We need a bracket that carries a wafer guard beside a cassette and lets it be set. Datum: the carriage's side edge (x = 0, positive inwards), its underside (z = 0) and its front face, in mm.

- Behind: a steel plate, 9.5 back from the front face, has M4 threads at (8, 8.2) and (33, 8.2). The recess round it ends at x = 40.5 and z = 16.2.
- Outboard: the guard, 9 thick and flush with the front face, butts against you at x = -31. It has M2.5 threads, 4.5 deep, at z = -12.5 and -54.5. Its hollow end caps reach z = 8 and -75 and are open towards you, so close them.
- Four 0.7 mm leads come from the upper cap at z = 4.7 and leave through the steel plate at (20, 3.7).
- A lamp stands 12 behind the front face, outboard of the carriage.

The guard must move 1.5 towards the wafers (-x) and tilt either way. It may be knocked with 100 N, square to its face, at z = -67. No stray reflections, please. 60 a year.

The guard's thickness and the lamp behind lead to a 9 mm plate, 71 mm wide and 91.7 tall. I mill it from 6061-T6 and anodise it black against reflections. The tall outboard edge backs the guard and closes both caps; a wide 48 mm radius joins it to the foot.

Two countersunk slots with 2 mm of travel let the cheek shift towards the wafers. Three M2.5 jack screws push against the steel plate across a 0.5 mm gap and set the tilt. Two sit below the M4 screws and one above. The worst knock pulls the foot forwards and tips the cheek about the upper jack, only 4.8 mm above the M4 screws: 100 N x 80/4.8 = 1,670 N of pull, which the steel behind has to take.

The guard's screws go in edgewise through 5 mm bores. Even where such a bore crosses the plate, the knock bends it with under 20 MPa.

The leads enter a countersunk 3 mm hole and run in a 2.5 mm groove on the back, clear of screws and jacks. It leads from (12, 12.7) to their way out at (20, 3.7) and from there level to (22, 3.7), so it stays over the steel plate's hole through all 2 mm of travel. A last leg straight to (22, 3.7) would miss that hole until the cheek is shifted: the hole's centre would lie 1.34 mm from the groove's centreline, just outside its edge, and the 0.5 mm gap would nip the 0.7 mm leads.

The model, in OpenSCAD:

```openscad
// Cheek.

$fn = 96;

LIFT = 76;  // the carriage's underside over the lowest point of lamp and cheek
OPTIC_Z = -33.5;
CHEEK_T = 9;
CHEEK_R = 1.5;
GUARD_SEAM = -31;
CHEEK_TOP = 15.7;
CHEEK_END = 40;
CHEEK_CORNER = 3.5;
SHOULDER = 8;
CHEEK_SCREWS = [[8, 8.2], [33, 8.2]];
CHEEK_SLOT = 2;
JACKS = [[9.5, 2.5], [20, 13], [37, 2.7]];
GUARD_HALF = 36.7;
GUARD_SCREWS = [-21, 21];
GUARD_SEAT = -24.5;
CAP_ROOM = 3;
FORK_LEAD_Y = 6;
FORK_LEAD_D = 3;
FORK_GROOVE = 2.5;
FORK_FLOOR = FORK_LEAD_Y - FORK_LEAD_D / 2;
FORK_LEADS = [[0.7, OPTIC_Z + GUARD_HALF + CAP_ROOM / 2], [3.2, 7.2], [3.2, 10.2],
              [5.7, 12.7], [12, 12.7], [20, 3.7]];  // round the screws and jacks
SOCKET_HEAD = 8;  // DIN 7991 countersunk head, M4
CLEAR_M4 = 4.5;
CLEAR_M2_5 = 2.9;

ARC_STEPS = 24;    // facets along each corner of the outline
ROUND_STEPS = 12;  // facets across each rounded edge
eps = 0.01;

last = len(FORK_LEADS) - 1;
// Ends in a level leg, which stays over the steel plate's hole as the cheek shifts.
CHEEK_GROOVE = concat(FORK_LEADS, [FORK_LEADS[last] + [CHEEK_SLOT, 0]]);

// Corners (x, z, radius), counterclockwise between the two square ends at the seam.
CHEEK_OUTLINE = [
    [GUARD_SEAM, -LIFT, 0],
    [-23.5, -LIFT, 5],
    [-7.5, -11.5, 48],
    [CHEEK_END, 0.3, CHEEK_R + 0.5],
    [CHEEK_END, CHEEK_TOP, CHEEK_CORNER],
    [0.5, CHEEK_TOP, CHEEK_R + 0.1],
    [-0.5, SHOULDER, 6],
    [GUARD_SEAM, SHOULDER, 0]
];

function xy(c) = [c[0], c[1]];
function polar(a) = [cos(a), sin(a)];

// The arc that rounds corner c between its neighbours, moved inward by inset.
function corner_arc(before, c, after, inset) =
    let (
        u = xy(c) - xy(before),
        v = xy(after) - xy(c),
        r = c[2],
        turn = atan2(cross(u, v), u * v),
        side = sign(turn),
        start = atan2(u[1], u[0]) - 90,
        tangent = xy(c) - u / norm(u) * r * tan(abs(turn) / 2),
        centre = tangent - side * r * polar(start)
    )
    [for (i = [0:ARC_STEPS]) centre + (side * r - inset) * polar(start + turn * i / ARC_STEPS)];

function cheek_outline(inset) = concat(
    [[GUARD_SEAM, -LIFT + inset]],
    [for (i = [1:len(CHEEK_OUTLINE) - 2])
        each corner_arc(CHEEK_OUTLINE[i - 1], CHEEK_OUTLINE[i], CHEEK_OUTLINE[i + 1], inset)],
    [[GUARD_SEAM, SHOULDER - inset]]
);

// The outline across the thickness, its edges rounded on both faces but square at the seam.
module cheek_body() {
    levels = concat(
        [for (i = [0:ROUND_STEPS]) let (a = 90 * i / ROUND_STEPS)
            [CHEEK_R * (1 - cos(a)), CHEEK_R * (1 - sin(a))]],
        [for (i = [ROUND_STEPS:-1:0]) let (a = 90 * i / ROUND_STEPS)
            [CHEEK_T - CHEEK_R * (1 - cos(a)), CHEEK_R * (1 - sin(a))]]
    );
    n = len(cheek_outline(0));
    m = len(levels);
    polyhedron(
        points = [for (l = levels) for (p = cheek_outline(l[1])) [p[0], l[0], p[1]]],
        faces = concat(
            [[for (j = [n - 1:-1:0]) j]],
            [[for (j = [0:n - 1]) (m - 1) * n + j]],
            [for (k = [0:m - 2]) for (j = [0:n - 1])
                [k * n + j, k * n + (j + 1) % n, (k + 1) * n + (j + 1) % n]],
            [for (k = [0:m - 2]) for (j = [0:n - 1])
                [k * n + j, (k + 1) * n + (j + 1) % n, (k + 1) * n + j]]
        ),
        convexity = 6
    );
}

module groove(points, width) {
    for (i = [0:len(points) - 2])
        hull() {
            translate(points[i]) circle(d = width);
            translate(points[i + 1]) circle(d = width);
        }
}

// A face drawn in x and z, extruded from y = start to y = end.
module prism(start, end) {
    translate([0, end, 0]) rotate([90, 0, 0]) linear_extrude(end - start) children();
}

module screw_slot(x, z) {
    prism(-eps, CHEEK_T + eps) groove([[x, z], [x + CHEEK_SLOT, z]], CLEAR_M4);
    hull()
        for (dx = [0, CHEEK_SLOT])
            translate([x + dx, -eps, z]) rotate([-90, 0, 0])
                cylinder(h = 2 + eps, r1 = SOCKET_HEAD / 2 + eps, r2 = SOCKET_HEAD / 2 - 2);
}

module guard_screw(z) {
    translate([GUARD_SEAM - eps, CHEEK_T / 2, z]) rotate([0, 90, 0])
        cylinder(h = GUARD_SEAT - GUARD_SEAM + 2 * eps, d = CLEAR_M2_5);
    translate([GUARD_SEAT, CHEEK_T / 2, z]) rotate([0, 90, 0])
        cylinder(h = CHEEK_END, d = 5);
}

// Countersunk at the seam, ending in the drill's cone.
module fork_lead_hole() {
    depth = FORK_LEADS[0][0] - GUARD_SEAM;
    r = FORK_LEAD_D / 2;
    translate([GUARD_SEAM, FORK_LEAD_Y, FORK_LEADS[0][1]]) rotate([0, 90, 0])
        rotate_extrude()
            polygon([[0, -eps], [r + 0.5 + eps, -eps], [r, 0.5], [r, depth],
                     [0, depth + 0.3 * FORK_LEAD_D]]);
}

difference() {
    cheek_body();
    for (s = CHEEK_SCREWS) screw_slot(s[0], s[1]);
    for (j = JACKS)
        translate([j[0], -eps, j[1]]) rotate([-90, 0, 0])
            cylinder(h = CHEEK_T + 2 * eps, d = 2.5);
    for (z = GUARD_SCREWS) guard_screw(OPTIC_Z + z);
    fork_lead_hole();
    prism(FORK_FLOOR, CHEEK_T + eps) groove(CHEEK_GROOVE, FORK_GROOVE);
}
```
